- The front bumper of a floor robot floats on the chassis. This piece closes its lower edge and keeps it from lifting off.
- Datum: bumper centre at rest, floor z = 0, angles from straight ahead, mm.
- Bumper: flat lower face at z 17.2, outer radius 176, ends near ±90°. Holes for 2.2 screws (heads 4.2) at radius 170, at ±8, ±24, ±46, ±68 and ±88°. Its hole circle may differ from this piece's by 0.3%.
- Chassis lugs to hook under: undersides at z 17.5, reaching radius 171.5 about a point 2.8 behind the datum, 24 wide, at 0, ±35, ±57 and ±77°. Two lugs share 38 N if the robot is lifted by its bumper.
- The bumper moves up to 5 back, and up to 2.2 sideways at half travel but hardly at all at the end. It must clear the belly, radius 162.3 about that same point, and sensors near ±75°, 26 long and 8.2 wide with round ends, that reach 163.3 from a point 1.5 behind the datum.
- Stay above z 13. 600,000 a year.

Two large mouldings that shrink differently have to meet at ten screws. At a radius of 170 mm, 0.3% is 0.51 mm. The holes are therefore radial slots, 3.4 x 2.6 mm, which give a 2.2 mm screw ±0.6 mm along the radius and only ±0.2 mm across. Fanned round the arc, they still centre the strip.

It is an ABS arc 11 mm wide and 2.7 mm thick. The inner radius of 165 leaves 0.5 mm to the belly at full float. Shallow notches beside the two side sensors keep about the same gap there, except at their front corners: a push back and sideways at once leaves only 0.2 mm, and the ±0.2 mm across the slots can use that up. The notches must be 34 mm long instead of 32 before the mould is cut, which brings the corners above 0.5 mm.

The notches are also the weakest place. With 19 N on one lug midway between screws 59 mm apart, 19 x 59/4 over a section of 9 x 2.7²/6 is 26 MPa.

The screw wells are 5.5 mm wide so that the heads can follow the slots. The heads stand about 0.6 mm below the strip, at z 13.9. The mould parts flat on the top face, which keeps the joint with the bumper clean.

CAD program (build123d, mm):

```python
"""Bumper strip. The origin is on the floor, 1.5 behind the bumper's centre at rest; +y is forward."""

import math
from build123d import *

SIDES = (1, -1)  # right, left
DRAFT = 0.6
SEAM, SEAM_ANGLE = (157, 3), 30  # where the bumper ends
BUMPER_Y = 1.5
BUMPER_R = 176
BUMPER_LOW = 17.2
STRIP_IN, STRIP_LOW, STRIP_SEAT = 165, 14.5, 15.7
STRIP_SCREW_R, STRIP_ANGLES, STRIP_WELL_D = 170, (-88, -68, -46, -24, -8, 8, 24, 46, 68, 88), 5.5
STRIP_SLOT = (3.4, 2.6)  # radial, under each screw's head: the strip stays centred though it shrinks more or less than the bumper
CLIFF_SIZE = (26, 8.2)
CLIFFS = [(r, s * a) for r, a in ((156, 14.7), (159.2, 75), (154.5, 115)) for s in SIDES]


def polar(r, angle, about=(0, 0)):
    return about[0] + r * math.cos(math.radians(angle)), about[1] + r * math.sin(math.radians(angle))


def bearing(a, b):
    return math.degrees(math.atan2(b[1] - a[1], b[0] - a[0]))


def outline(*corners):
    """A sketch through corners (x, y) or (x, y, radius)."""
    face = Face(Wire.make_polygon([c[:2] for c in corners]))
    for x, y, radius in (c for c in corners if len(c) > 2 and c[2]):
        face = face.fillet_2d(radius, [min(face.vertices(), key=lambda v: math.hypot(v.X - x, v.Y - y))])
    return face if face.normal_at().Z > 0 else -face


def box(x0, x1, y0, y1, r=0):
    return outline((x0, y0, r), (x1, y0, r), (x1, y1, r), (x0, y1, r))


def rect(w, h, at=(0, 0), r=0):
    return box(at[0] - w / 2, at[0] + w / 2, at[1] - h / 2, at[1] + h / 2, r)


def disc(r, at=(0, 0)):
    return Face(Wire.make_circle(r, Plane((*at, 0))))


def hull(*circles):
    """The outline of a belt round circles (centre, radius), given anticlockwise."""
    pairs = list(zip(circles, circles[1:] + circles[:1]))
    normals = [bearing(a, b) - math.degrees(math.acos((ra - rb) / math.dist(a, b))) for (a, ra), (b, rb) in pairs]
    edges = []
    for k, ((a, ra), (b, rb)) in enumerate(pairs):
        start, wrap = normals[k - 1], (normals[k] - normals[k - 1]) % 360
        edges.append(Edge.make_three_point_arc(*(polar(ra, start + wrap * f, a) for f in (0, 0.5, 1))))
        edges.append(Edge.make_line(polar(ra, normals[k], a), polar(rb, normals[k], b)))
    return Face(Wire(edges))


def slot(length, width, at=(0, 0)):
    return hull(*(((at[0] + s * (length - width) / 2, at[1]), width / 2) for s in SIDES))


def both(*half):
    """A sketch that is symmetric about x = 0, from the corners of its right half."""
    return outline(*half, *((-c[0], *c[1:]) for c in reversed(half)))


def around(angle, r=0, about=(0, 0)):
    """The place at radius r, this many degrees to the right of straight ahead; its y points outward."""
    return Pos(*about) * Rot(0, 0, -angle) * Pos(0, r)


def prism(sketch, z0, z1, draft=None):
    """The sketch extruded from z0, where it has its size, to z1. Walls over 3 mm lean in by the usual draft."""
    draft = (DRAFT if abs(z1 - z0) > 3.001 else 0) if draft is None else draft
    solid = Solid.extrude(sketch.face().moved(Pos(0, 0, z0)), (0, 0, z1 - z0))
    walls = [f for f in solid.faces() if abs(f.normal_at().Z) < 0.01]
    return solid.draft(walls, Plane((0, 0, z0), z_dir=(0, 0, z1 - z0)), draft) if draft else solid


def spun(*profile, at=(0, 0)):
    """The profile (r, z) revolved about an upright axis."""
    return Solid.revolve(outline(*profile).moved(Plane.XZ.location), 360, Axis.Z).moved(Pos(*at) * Rot(0, 0, -87))


def pad(z0, z1, *sketches, draft=None, mode=Mode.ADD):
    add([prism(face, z0, z1, draft) for sketch in sketches for face in sketch.faces()], mode=mode)


def pocket(z0, z1, *sketches, draft=None):
    pad(z0, z1, *sketches, draft=draft, mode=Mode.SUBTRACT)


def pierce(z0, z1, *sketches):
    pocket(z0, z1, *sketches, draft=0)


def holes(z0, z1, d, places, draft=0):
    pocket(z0, z1, *(disc(d / 2, p) for p in places), draft=draft)


def keep(solid):
    add(solid, mode=Mode.INTERSECT)


def beside_seam(way, shift=0):
    """All that lies ahead of (1) or behind (-1) the bumper's ends."""
    inner, outer = (polar(d, -SEAM_ANGLE, (SEAM[0], SEAM[1] + shift)) for d in (-12, 40))
    return both(inner, outer, (outer[0], way * 220))


def cliff_place(r, angle):
    """Its +x points along the rim, away from the nose."""
    return around(angle, r) * Rot(0, 0, 180 * (angle < 0))


BUMPER_AT = (0, BUMPER_Y)
STRIP_SCREWS = [polar(STRIP_SCREW_R, 90 - a, BUMPER_AT) for a in STRIP_ANGLES]

with BuildPart() as strip:
    add(spun((STRIP_IN, STRIP_LOW), (BUMPER_R - 1.5, STRIP_LOW), (BUMPER_R, STRIP_LOW + 1.5), (BUMPER_R, BUMPER_LOW), (STRIP_IN, BUMPER_LOW), at=BUMPER_AT))
    keep(prism(beside_seam(1), STRIP_LOW, BUMPER_LOW))
    holes(STRIP_SEAT, STRIP_LOW, STRIP_WELL_D, STRIP_SCREWS, -1)
    pierce(STRIP_SEAT, BUMPER_LOW, *(around(a, STRIP_SCREW_R, BUMPER_AT) * Rot(0, 0, 90) * slot(*STRIP_SLOT) for a in STRIP_ANGLES))
    pierce(STRIP_LOW, BUMPER_LOW, *(cliff_place(*c) * rect(CLIFF_SIZE[0] + 6, 15, r=2) for c in CLIFFS[2:4]))

result = strip.part
```
